- Job: closes the service opening in an amphibious aircraft's tail and lets cooling air in and out. Datum: the centreline, 1400 mm above ground.
- Opening: 484 mm wide, from 295 below to 295 above the datum, its upper corners of 42 mm radius and its lower ones square, in a curved shell whose surface is supplied.
- Ledge behind it: 3.1 mm below the shell's outside, with a sponge gasket 1.5 mm thick, 442 × 552 mm outside. The gasket should be squeezed by a third.
- M5 nuts, closed at the back, with 1 mm heads at (±80, ±281), (±227, 0) and (±227, ±200).
- Two hoods, 320 × 124 mm, sit outside at +160 and −150. 600 m³/h enters under the upper one and leaves under the lower.
- Load: 65 N of air pressure at 70 km/h; rain and spray.
- It may stand 1.5 mm proud. Low mass matters.
- 2 a year.

The load is tiny and the surface is curved, so I lay carbon fabric and epoxy on a foam core over a plug. The panel is 3 mm thick and weighs 1.5 kg/m². At two a year a plug is all the tooling it deserves.

The panel is 480 × 586 mm, which leaves 2 mm at each side. Its inner face lies 1 mm above the ledge, where the nuts' heads stop it, so the 1.5 mm gasket closes by a third. The outside then stands 0.9 mm proud.

Ten 5.5 mm screw holes lie outside the gasket, so a leak past a screw stays outside. The foam would crush under the screws: even 1 N m of tightening pulls about 1000 N, which is 30 MPa on the 33 mm² under a head, and light foam bears about 1 MPa. So at each screw I let a disc of solid carbon laminate, 20 mm across, into the 2 mm core, and drill the hole through its middle once the panel has cured. The laminate bears well over 100 MPa, and the ten discs add about 8 g. Each hood covers three 89 mm vents at 100 mm spacing. Together they open 18,700 mm², and 600 m³/h passes at about 9 m/s. The row is 289 mm long and fits under the 320 mm hood.

CAD program (CadQuery, mm):

```python
"""Hatch. The origin is on the centreline, 1400 mm below the datum; z points up and y aft."""

import math
import cadquery as cq

CLEAR = {3: 3.4, 4: 4.5, 5: 5.5, 6: 6.6, 8: 9, 12: 13.5, 22: 22.4, 40: 40.5}  # clearance holes
WATERLINES = [
    (420, -1480, -850, 122, -1220, 2.2, 1.8),
    (470, -1515, 330, 190, -1080, 2.2, 2.0),
    (550, -1570, 720, 350, -700, 2.0, 2.3),
    (640, -1630, 970, 480, -560, 2.0, 2.6),
    (750, -1700, 1105, 540, -520, 2.2, 2.8),
    (880, -1770, 1175, 572, -500, 2.25, 3.0),
    (1000, -1815, 1200, 593, -500, 2.25, 3.0),
    (1130, -1830, 1210, 607, -500, 2.25, 3.0),
    (1300, -1750, 1208, 607, -480, 2.3, 3.0),
    (1500, -1535, 1200, 584, -450, 2.4, 3.0),
    (1690, -1245, 1180, 520, -400, 2.4, 3.0),
    (1820, -1045, 1150, 455, -350, 2.35, 3.1),
    (1930, -920, 1105, 405, -280, 2.35, 3.2),
    (2040, -815, 1020, 360, -200, 2.4, 3.3),
    (2150, -690, 840, 290, -130, 2.4, 3.0),
    (2230, -500, 580, 180, -70, 2.3, 2.5),
    (2266, -290, 330, 80, -20, 2.1, 2.1),
    (2275, -110, 120, 20, 0, 2.0, 2.0),
]
CHINE_Z = 1105
ROOF_Z = 1815
SKIN, BOND = 3, 0.1
JOGGLE = SKIN + BOND
FAR = 2500
HATCH_Z = 1400
HATCH_SIZE = (480, 586, 40)
HATCH_GAP = 1
HATCH_INSET = JOGGLE - HATCH_GAP  # depth of the panel's inner face below the shell's outside
# Round each screw a 20 mm disc of solid carbon laminate takes the foam core's place
HATCH_SCREWS = [(side * x, HATCH_Z + z) for side in (-1, 1) for x, z in ((80, -281), (227, -200), (227, 0), (227, 200), (80, 281))]
VENT_ZS = (1560, 1250)
VENT_XS = (-100, 0, 100)
VENT_HOLE = 89


def faired(rows, section, count):
    """Sections at even steps, on curves that pass through the rows and never overshoot them."""
    steps = [sum((p - q).Length for p, q in zip(section(*a), section(*b))) for a, b in zip(rows, rows[1:])]
    rates = [[(v - u) / h for u, v in zip(a, b)] for a, b, h in zip(rows, rows[1:], steps)]
    slopes = [rates[0], *([2 * p * q / (p + q) if p * q > 0 else 0 for p, q in zip(a, b)] for a, b in zip(rates, rates[1:])), rates[-1]]
    out = []
    for i in range(count):
        s, k = i * sum(steps) / (count - 1), 0
        while k < len(steps) - 1 and s > steps[k]:
            s, k = s - steps[k], k + 1
        t, h = s / steps[k], steps[k]
        out.append(section(*[(1 + 2 * t) * (1 - t) ** 2 * a + t * (1 - t) ** 2 * h * p + t * t * (3 - 2 * t) * b + t * t * (t - 1) * h * q
                             for a, b, p, q in zip(rows[k], rows[k + 1], slopes[k], slopes[k + 1])]))
    return out


def oval(fore=2.0, aft=2.0, count=24):
    """Points (across, along) round a unit oval from its tail; a fullness of 2 is a circle."""
    for k in range(count):
        s, c = math.sin(math.tau * k / count), math.cos(math.tau * k / count)
        n = aft if c > 0 else fore
        r = (abs(c) ** n + abs(s) ** n) ** (-1 / n)
        yield r * s, r * c


def inset_ring(before, ring, after, depth):
    """The ring moved inward, square to the surface through it and its neighbours."""
    moved = []
    for k, p in enumerate(ring):
        along = after[k] - before[k]
        moved.append(p + (ring[(k + 1) % len(ring)] - ring[k - 1]).cross(along).normalized() * depth)
    return moved


def quarters(ring):
    """A fair curve round a ring of points, in four arcs."""
    n, p = len(ring) // 4, ring * 2
    slope = lambda k: ((p[k + 1] - p[k - 1]) * 8 - (p[k + 2] - p[k - 2])) * (1 / 12)
    return [
        cq.Edge.makeSpline(p[k:k + n + 1], tangents=[slope(k), slope(k + n)], parameters=list(range(n + 1)), scale=False)
        for k in range(0, len(ring), n)
    ]


def lofted(rings):
    """A solid lofted through closely spaced rings, and from the last back to the first."""
    sections = [quarters(ring) for ring in rings]
    sections.append(sections[0])
    strips = [cq.Face.makeRuledSurface(a, b) for pair in zip(sections, sections[1:]) for a, b in zip(*pair)]
    return cq.Solid.makeSolid(cq.Shell.makeShell(strips))


def waterline(z, nose, tail, half, widest, fore, aft):
    return [cq.Vector(half * u, widest + v * (tail - widest if v > 0 else widest - nose), z) for u, v in oval(fore, aft)]


BODY_RINGS = faired(WATERLINES, waterline, 120)


def body_wall(low, high, outer=0, inner=SKIN):
    """The wall between two insets of the body, reaching a little past the heights low and high."""
    rows = [k for k, ring in enumerate(BODY_RINGS) if low - 60 < ring[0].z < high + 60]
    outside = [inset_ring(*BODY_RINGS[k - 1:k + 2], outer) for k in rows]
    inside = [inset_ring(*BODY_RINGS[k - 1:k + 2], inner) for k in reversed(rows)]
    return lofted(outside + inside)


AFT = (0, 1, 0)


def on_wall(wall, x, z):
    """Where a ray going aft from inside leaves the wall, and the outward normal there."""
    ray = cq.Edge.makeLine(cq.Vector(x, 0, z), cq.Vector(x, FAR, z))
    point = max((v.Center() for v in ray.intersect(wall).Vertices()), key=lambda p: p.y)
    normal = wall.facesIntersectedByLine((x, 0, z), AFT, direction="AlongAxis")[-1].normalAt(point)
    return point, normal * math.copysign(1, normal.y)


# Panel: the rear view, cut from the wall
hatch = (
    cq.Workplane("XZ")
    .center(0, HATCH_Z)
    .rect(HATCH_SIZE[0], HATCH_SIZE[1])
    .extrude(-FAR)
    .edges("|Y and <Z").fillet(3)
    .edges("|Y and >Z").fillet(HATCH_SIZE[2])
    .intersect(cq.Workplane(obj=body_wall(CHINE_Z, ROOF_Z, HATCH_INSET - SKIN, HATCH_INSET)))
)

# Vents
vents = (
    cq.Workplane("XZ", origin=(0, WATERLINES[7][2] + 10, 0))
    .pushPoints([(x, z) for x in VENT_XS for z in VENT_ZS])
    .circle(VENT_HOLE / 2)
    .extrude(50)
)
hatch = hatch.cut(vents)

# Screw holes, square to the joggle that the hatch sits on
joggle = body_wall(CHINE_Z, ROOF_Z, JOGGLE, JOGGLE + SKIN)
for x, z in HATCH_SCREWS:
    point, normal = on_wall(joggle, x, z)
    mouth = point + normal * (HATCH_GAP + SKIN + 2)
    hatch = hatch.cut(cq.Workplane(obj=cq.Solid.makeCylinder(CLEAR[5] / 2, 4 * SKIN, mouth, normal * -1)))

result = hatch
```
